Close a belt-worn stimulator case that stands under the wearer's arm. The tub's rim is 66 × 95 mm with 14 mm outer corners and 2.5 mm walls; from its centre, four columns for 2.9 × 13 tapping screws with 5.5 mm heads stand at ±24 and ±38.5, and a 2 mm wide rib on the upper wall, 13.2 to the right, marks the one right way round. A status lens sits at 6 right and 27 up, with a 31 × 6 plug 2.5 deep and a 34 × 9 flange. The lid meets sleeves and knocks, is opened for service only, and must not shift on the rim. Forty are made a year.

Sleeves brush past this face, so it is a cushion: 9 mm high, with its outer edge rounded to 8 mm. The top is 2.5 mm thick, and the hollow inside gives the board's tall components some room. Sintered PA12 allows the hollow, the tongues and the screw seats in one piece.

Four tongues, 1.2 thick and 1.5 deep, drop inside the tub's walls with 0.25 mm of play, so the lid can't shift sideways. A 5 mm notch in the upper tongue passes the tub's rib; turned round, the lid won't seat.

The screw heads sit in 6.2 mm counterbores, 6 deep, out of reach of fabric. The 3 mm of material below leaves 10 mm of screw in the columns.

A slot of 31.4 × 6.4 takes the lens's plug with 0.2 mm all round, and the flange hides its edge. Two ribs, 1 mm high, cross the face.

The part in build123d (millimetres):

```python
"""Hip lid."""

import math
from build123d import *

CLEARANCE = {2.5: 2.9, 3: 3.4, 4: 4.5, 5: 5.5}  # ISO 273 medium
CASE_WALL = 2.5
CASE_BOSS = 7
CASE_BOSS_IN = 7
LID_T = 3
LID_KEY = 2
HIP_CASE = (66, 95, 24)
HIP_CORNER = 14
HIP_LID_H = 9
HIP_RIB = (64, 2.4, 1)
HIP_LID_RIBS = [((-19, 20), (-19, -30)), ((-2, 18), (9, -36))]  # from end to end
LENS, LENS_AT = (34, 9), (6, 27)
STANDING, HANGING = (Align.CENTER, Align.CENTER, Align.MIN), (Align.CENTER, Align.CENTER, Align.MAX)


def lid_screws(size, corner):
    inset = CASE_BOSS_IN + (corner - 10) / 2
    return [(i * (size[0] / 2 - inset), j * (size[1] / 2 - inset)) for i in (-1, 1) for j in (-1, 1)]


def lid_key(size):
    """Where a rib on a tub's upper wall enters a notch in the lid's tongue, so that the lid goes on one way only."""
    return size[0] / 5, size[1] / 2 - CASE_WALL


def case_lid(size, corner, height):
    """A cushion-shaped lid with sunk screws, and tongues that locate it in the tub."""
    length, width, _ = size
    with BuildPart() as room:
        with BuildSketch():
            RectangleRounded(length - 2 * CASE_WALL - 3, width - 2 * CASE_WALL - 3, corner - CASE_WALL)
        extrude(amount=height - CASE_WALL)
        fillet(room.edges().group_by(Axis.Z)[-1], height - 5)
        with Locations(*[(x + math.copysign(2, x), y + math.copysign(2, y)) for x, y in lid_screws(size, corner)]):
            Cylinder(CASE_BOSS, height, align=STANDING, mode=Mode.SUBTRACT)
    with BuildPart() as lid:
        with BuildSketch():
            RectangleRounded(length, width, corner)
        extrude(amount=height)
        fillet(lid.edges().group_by(Axis.Z)[-1], height - 1)
        add(room.part, mode=Mode.SUBTRACT)
        with GridLocations(0, width - 2 * CASE_WALL - 1.7, 1, 2):
            Box(length / 2, 1.2, 1.5, align=HANGING)
        with GridLocations(length - 2 * CASE_WALL - 1.7, 0, 2, 1):
            Box(1.2, width / 5, 1.5, align=HANGING)
        with Locations(lid_key(size)):
            Box(LID_KEY + 3, 2 * LID_KEY, LID_KEY, align=HANGING, mode=Mode.SUBTRACT)
        with Locations(*[(x, y, height) for x, y in lid_screws(size, corner)]):
            CounterBoreHole(CLEARANCE[3] / 2, 3.1, height - LID_T)
    return lid.part


with BuildPart() as lid:
    add(case_lid(HIP_CASE, HIP_CORNER, HIP_LID_H))
    with BuildSketch():
        with Locations(LENS_AT):
            SlotOverall(LENS[0] - 2.6, LENS[1] - 2.6)
    extrude(amount=HIP_LID_H, mode=Mode.SUBTRACT)
    with BuildSketch(Plane.XY.offset(HIP_LID_H)):
        for start, end in HIP_LID_RIBS:
            SlotCenterPoint((Vector(start) + Vector(end)) / 2, end, HIP_RIB[1])
    extrude(amount=HIP_RIB[2], taper=20)

result = lid.part
```
